An idler gear in a crawler's wheel drive needs a fixed pin to turn on. The pin stands in a blind 8 mm hole in a brass wall, 3.8 mm deep; take the hole's floor as zero. A bronze bush with an 8 H7 bore, 8 mm long, turns on it between 3.8 and 12.0 mm. From 12.0 to 14.3 mm a cover has a blind 8 mm hole that can steady the far end. The gear pushes sideways with up to 380 N, centred 8.75 mm from the floor, at up to 80 rpm in grease. The pin must never turn or work loose. Each crawler has four, so 600 are needed a year.

The pin has two fits on nearly the same diameter. Its foot is 8.02 mm over the first 3.8 mm and presses into the brass; the rest is 7.96 mm and runs in the bush. It is 14 mm long, so the end enters the cover by 2 mm and still clears the bottom of that hole.

Even if the cover gave no help, bending at the foot would be 380 × 4.95 / 49.5 = 38 MPa. Wear matters more than strength, so the pin is 42CrMo4, turned, hardened to 48 HRC and ground on both diameters. The bush then sees 380 / (8 × 8) = 6 MPa, easy for bronze at this speed. Chamfers of 0.4 mm at both ends start the press and lead the bush and cover on.

The model, in FreeCAD:

```python
"""Idler pin. z counts outward from the crawler's middle plane; the floor of the pin's hole is at z = 12.5."""

import FreeCAD as App
import Part
from FreeCAD import Vector

LEAD = 0.4  # lead-in chamfer
BODY_HALF = 24.5
END_FLOAT = 0.2
IDLER_PIN_Z = 12.5
IDLER_PIN_L = 14
IDLER_PIN_D, IDLER_PIN_FOOT = 7.96, 8.02  # e7 in the bush, whose fitted bore is 8 H7; the foot is pressed in
BUSH_L = 8
BUSH_ROOM_Z = BODY_HALF - BUSH_L - END_FLOAT
IDLER_PIN = [(0, IDLER_PIN_Z), (IDLER_PIN_FOOT, IDLER_PIN_Z, LEAD), (IDLER_PIN_FOOT, BUSH_ROOM_Z), (IDLER_PIN_D, BUSH_ROOM_Z),
             (IDLER_PIN_D, IDLER_PIN_Z + IDLER_PIN_L, LEAD), (0, IDLER_PIN_Z + IDLER_PIN_L)]


def corners(points):
    """A turned section as (radius, z) corners, its chamfers cut."""
    plain, out = [Vector(p[0] / 2, 0, p[1]) for p in points], []
    for i, p in enumerate(points):
        around = (plain[i - 1], plain[(i + 1) % len(plain)]) if len(p) > 2 else ()
        out += [plain[i] + (q - plain[i]).normalize() * p[2] for q in around] or [plain[i]]
    return out


def half_section(points):
    section = corners(points)
    return Part.Face(Part.makePolygon(section + [section[0]]))


points = IDLER_PIN

result = half_section(points).revolve(Vector(0, 0, 0), Vector(0, 0, 1), 360)
Part.show(result)
```
